- A low barrier across the end of a flat load deck, 800 mm wide, to keep crates from sliding off.
- It stands on two flat steel feet. Their tops lie 4 mm above the deck, their middles are 680 mm apart, and its legs stand 14 mm in from the deck's end.
- The feet reach 27 mm in from the deck's end. Each has a 4 mm hole under the middle of its leg, which vents the tube in welding.
- The barrier must rise at least 120 mm above the deck.
- When the carrier brakes hard on a wet deck, a 500 kg load pushes it outward with 780 N.
- People grip it when they load. Outdoor use, 600 a year.

A single tube bent to an inverted U gives a smooth grip, with no joint where hands hold it.

The tube is 22 × 2 mm, which leaves 2 mm of foot inboard of the leg for the weld. Its centreline runs 134 mm above the feet, so the top is 134 + 11 + 4 = 149 mm above the deck. If a wide crate pushes evenly at the height of the centreline, each leg takes 390 N × 0.134 m = 52 N·m. The section modulus is 577 mm³, so the stress is 91 MPa. A narrow crate near one end loads that leg with almost the whole push, up to 780 N × 0.134 m = 105 N·m and 181 MPa. At the middle of the top, a crate's corner bends the tube with at most 780 N × 0.68 m / 4 = 133 N·m, or 230 MPa, and with less because the legs resist being twisted. All three stay under the 235 MPa of mild steel, the last with little to spare.

Both bends have a centreline radius of 55 mm, 2.5 times the diameter, which this wall takes without a tight-radius tool. The ends are cut square and stand flat on the feet. The rail is powder coated after the feet are welded on.

The bent tube alone doesn't stop flat crates: 127 mm stay open between the deck and the tube, and a lower crate slides off through the gap. So a second 22 × 2 mm tube is welded between the legs, with its middle 65 mm above the deck, just under the bends. That leaves gaps of 54 mm below it, through which only a flatter load slips, and 51 mm above it. A crate's corner at its middle bends it with at most the same 133 N·m as the top, and the legs take less because the push is lower. Its ends are cut to fit round the legs, and a 4 mm hole in its underside vents it in welding.

CAD program (CadQuery, mm):

```python
"""End rail. z = 0 lies on the feet's tops, 4 mm above the deck, and x runs across the deck."""

import cadquery as cq

RAIL_D = 22
RAIL_WALL = 2
RAIL_BEND = 55
END_RAIL_SPAN, END_RAIL_H = 680, 138
FOOT_T = 4
BAR_Z = 65 - FOOT_T  # the second tube's middle lies 65 above the deck
BAR_VENT = 4  # vents the second tube in welding
span = END_RAIL_SPAN
height = END_RAIL_H

# the second tube, which stops flat crates
bar = (
    cq.Workplane("YZ", origin=(0, 0, BAR_Z))
    .circle(RAIL_D / 2)
    .circle(RAIL_D / 2 - RAIL_WALL)
    .extrude(span / 2 - RAIL_WALL, both=True)
)
# the ends fit round the legs, drawn halfway into their walls as welded
legs = (
    cq.Workplane("XY", origin=(0, 0, BAR_Z))
    .pushPoints([(-span / 2, 0), (span / 2, 0)])
    .circle((RAIL_D - RAIL_WALL) / 2)
    .extrude(RAIL_D, both=True)
)
vent = cq.Workplane("XY", origin=(0, 0, BAR_Z)).circle(BAR_VENT / 2).extrude(-RAIL_D)
bar = bar.cut(legs).cut(vent)

top = height - FOOT_T
path = (
    cq.Workplane("XZ")
    .moveTo(-span / 2, 0)
    .lineTo(-span / 2, top - RAIL_BEND)
    .tangentArcPoint((-span / 2 + RAIL_BEND, top), relative=False)
    .lineTo(span / 2 - RAIL_BEND, top)
    .tangentArcPoint((span / 2, top - RAIL_BEND), relative=False)
    .lineTo(span / 2, 0)
)
hoop = (
    cq.Workplane("XY", origin=(-span / 2, 0, 0))
    .circle(RAIL_D / 2)
    .circle(RAIL_D / 2 - RAIL_WALL)
    .sweep(path)
    .union(bar)
)

result = hoop
```
